- The part closes either end of a gas canister and carries its port. One shape must serve top and bottom.
- It slips 25 mm over a pipe end turned to 139.4 mm. Its rim is welded to the pipe's full 141 mm diameter.
- The port's axis is square to the canister's and 34 mm from the rim. A 17.8 mm stub enters the wall, and a 30 mm collar bears on the outside.
- The lower one rests in a ring with a 104 mm opening, 15 mm above the floor, and must not touch the floor. Oil collects in it.
- Pressure is 28 bar; a hose adds 400 N downward, about 41 mm outside the wall.
- It may rise 74 mm from the rim, as the canister stands 363 mm high, and be 149 mm across, so that a socket of 22 mm outside diameter passes it to the mounting bolts on their 171 mm circle.
- Yearly need: 4,000, from one forming tool.

P355 sheet, 4 mm thick, is drawn in one stroke from a blank of about 230 mm, a ratio near 1.6. The rim is then trimmed and the port pierced, so drawing cannot distort the hole.

The 139.8 mm bore clears the pipe by 0.2 mm a side. The rim stands 3.4 mm above the pipe, enough for a full fillet weld.

The skirt is 43 mm: 25 mm of lap, then the 18 mm hole, which ends where the knuckle starts. Hoop stress there is 2.8 x 71.9 / 4 = 50 MPa, more at the hole's edge.

The crown's 180 mm radius drops 7.7 mm through the ring, leaving 7.3 mm to the floor. Its membrane stress is 2.8 x 178 / 8 = 62 MPa. This crown is flatter than usual dished-end rules allow, so the 22 mm knuckle must be proved by a pressure test.

The model, in build123d:

```python
"""Cap."""

from math import acos, degrees, radians, sin
from build123d import *

SHELL_D = 141
LAP_D = 139.4
LAP_GAP = 0.2
CAP_T, SKIRT_H, KNUCKLE_R, CROWN_R = 4, 43, 22, 180
CAP_R = LAP_D / 2 + LAP_GAP + CAP_T  # the square rim stands 3.4 above the pipe's full diameter, for a full fillet
KNUCKLE_ANGLE = degrees(acos((CAP_R - KNUCKLE_R) / (CROWN_R - KNUCKLE_R)))
CAP_H = SKIRT_H + CROWN_R - (CROWN_R - KNUCKLE_R) * sin(radians(KNUCKLE_ANGLE))
PORT_FROM_RIM = 34
PORT_HOLE_D = 18  # between the lap and the knuckle


def dome(inset=0):
    """The solid form of a cap, so far inside its outer face; the rim is at z = 0."""
    with BuildPart() as form:
        with BuildSketch(Plane.XZ):
            with BuildLine():
                skirt = Polyline((0, CAP_H - inset), (0, 0), (CAP_R - inset, 0), (CAP_R - inset, SKIRT_H))
                knuckle = JernArc(skirt @ 1, (0, 1), KNUCKLE_R - inset, KNUCKLE_ANGLE)
                TangentArc(knuckle @ 1, skirt @ 0, tangent=knuckle % 1)
            make_face()
        revolve()
    return form.part


with BuildPart() as cap:
    add(dome())
    add(dome(CAP_T), mode=Mode.SUBTRACT)
    with BuildSketch(Plane.XZ), Locations((0, PORT_FROM_RIM)):
        Circle(PORT_HOLE_D / 2)
    extrude(amount=SHELL_D, mode=Mode.SUBTRACT)

result = cap.part
```
